The front end of a generator's sheet-steel body holds two panels, fitted from behind, and closes a shell whose inside is 185.5 mm wide and 426 mm high and whose edge lies 3 mm behind the front face; 40 are needed a year. Seen from the front, the shell has a top, a floor and a left side; its right side is open for a screwed cover, with lips that reach 15 mm from the generator's upper and lower edges. Its inside begins 1.5 mm above the generator's lower edge, and is centred 0.75 mm left of the generator's middle. Measured from the middle of the generator's lower edge, a control panel of 172 × 216 mm is centred 311 mm up, and its knobs and displays lie within 72 mm of the middle and between 218 and 402 mm up. A panel of 177 × 164 mm with two water fittings is centred 89 mm up; M3 studs hold the first at x ±60, 208 and 414 mm up, and the second at x ±84, 34 and 144 mm up, against a finger's push of 50 N.

It's a tray of 1.5 mm DC01, 185.5 × 426 mm, laser-cut and folded. Its four flanges are 18 mm deep: 3 mm to reach the shell's edge, and 15 mm of overlap for spot welds. They also stiffen a face that is mostly opening. The right flange meets the shell only at its two lips, with room for one spot weld on each; between them it stands free, 1.5 mm inside the cover.

Because the panels lie behind the sheet, their edges are hidden and only the windows need to be neat. The upper window is 151 × 195 mm. It clears the controls by a few millimetres, and leaves the studs 5.5 mm above and below its edges. The lower one, 159 × 152 mm, leaves the outer studs 4.5 mm from its sides.

Between the windows a bar of 48.5 mm remains, which ties the two sides together and covers the inner edges of both panels; a finger's push on them is taken by the studs. The studs are welded to the rear of the sheet, so no screw head shows in front.

The model, in build123d:

```python
"""Generator front."""

from build123d import *

UP = (0, 0, 1)
RIGHT = (1, 0, 0)
FRONT = (0, -1, 0)
BACK = (0, 1, 0)
ORIGIN, SIDES, CUT = (0, 0, 0), (-1, 1), Mode.SUBTRACT
GEN_W = 190
GEN_H = 429
GEN_T = 1.5
GEN_LIP, (GEN_BOLTS, GEN_FEET) = 15, [[(x, y) for x in (-66, 66)] for y in (-215, 215)]
CONTROL_WINDOW, CONTROL_Z, OUTLET_WINDOW, OUTLET_Z = (151, 195), 311, (159, 152), 89


def at(point, z=UP, x=None):
    """A place with its z along a direction."""
    return Location(Plane(origin=point, z_dir=z, x_dir=x or (BACK if abs(Vector(z).X) > 0.999 else RIGHT)))


def raised(sketch, z0, z1, on=None, mode=Mode.ADD):
    """Extrudes a sketch from z0 to z1 of a place."""
    plane = Plane(on or Location()).offset(z0)
    extrude(plane * sketch, amount=z1 - z0, dir=plane.z_dir, mode=mode)


def pad(size, z0, z1, points=((0, 0),), r=0, on=None, mode=Mode.ADD):
    with BuildSketch() as s:
        with Locations(*points):
            RectangleRounded(*size, r) if r else Rectangle(*size)
    raised(s.sketch, z0, z1, on, mode)


def windows(size, z0, z1, points=((0, 0),), r=0, on=None, play=0):
    pad((size[0] + play, size[1] + play), z0, z1, points, r, on, CUT)


def outline(points):
    """A polygon; a third number rounds that corner."""
    with BuildSketch() as s:
        Polygon(*[p[:2] for p in points], align=None)
        for p in points:
            if len(p) > 2:
                fillet(s.vertices().sort_by_distance((*p[:2], 0))[0], p[2])
    return s.sketch


def folded(line, t, r=None):
    """The section of a sheet along a middle line with square bends of inner radius r, or t."""
    r = r or t
    points = [Vector(*p) for p in line]
    ways = [(b - a).normalized() for a, b in zip(points, points[1:])]
    edges = {1: [], -1: []}
    for i, p in enumerate(points):
        a, b = ways[max(i - 1, 0)], ways[min(i, len(ways) - 1)]
        turn = round(a.cross(b).Z)
        across = Vector(UP).cross(a + b if turn else a) * t / 2
        for side in SIDES:
            q = p + across * side
            edges[side].append((q.X, q.Y, r if turn == side else r + t) if turn else (q.X, q.Y))
    return outline(edges[-1] + edges[1][::-1])


def tray(w, h, fold, t, on=None):
    """A sheet with its face on z = 0 and four flanges folded to -z, which meet corner to corner."""
    on = on or Location()
    for span, length, turn in ((w, h, 0), (h, w, 90)):
        side = on * Rot(0, 0, turn)
        edge = (span - t) / 2
        raised(folded([(-edge, -fold), (-edge, -t / 2), (edge, -t / 2), (edge, -fold)], t), 2 * t - length / 2, length / 2 - 2 * t, side * at(ORIGIN, FRONT))
        pad((t, length - 2 * t - 0.4), -fold, -2 * t, [(-edge, 0), (edge, 0)], on=side)


GEN_END = (GEN_W - 3 * GEN_T, GEN_H - 2 * GEN_T)

with BuildPart() as p:
    tray(*GEN_END, GEN_LIP + 3, GEN_T, Pos(-GEN_T / 2, GEN_H / 2))
    windows(CONTROL_WINDOW, -GEN_T, 0, [(0, CONTROL_Z)], r=1)
    windows(OUTLET_WINDOW, -GEN_T, 0, [(0, OUTLET_Z)], r=1)

result = p.part
```
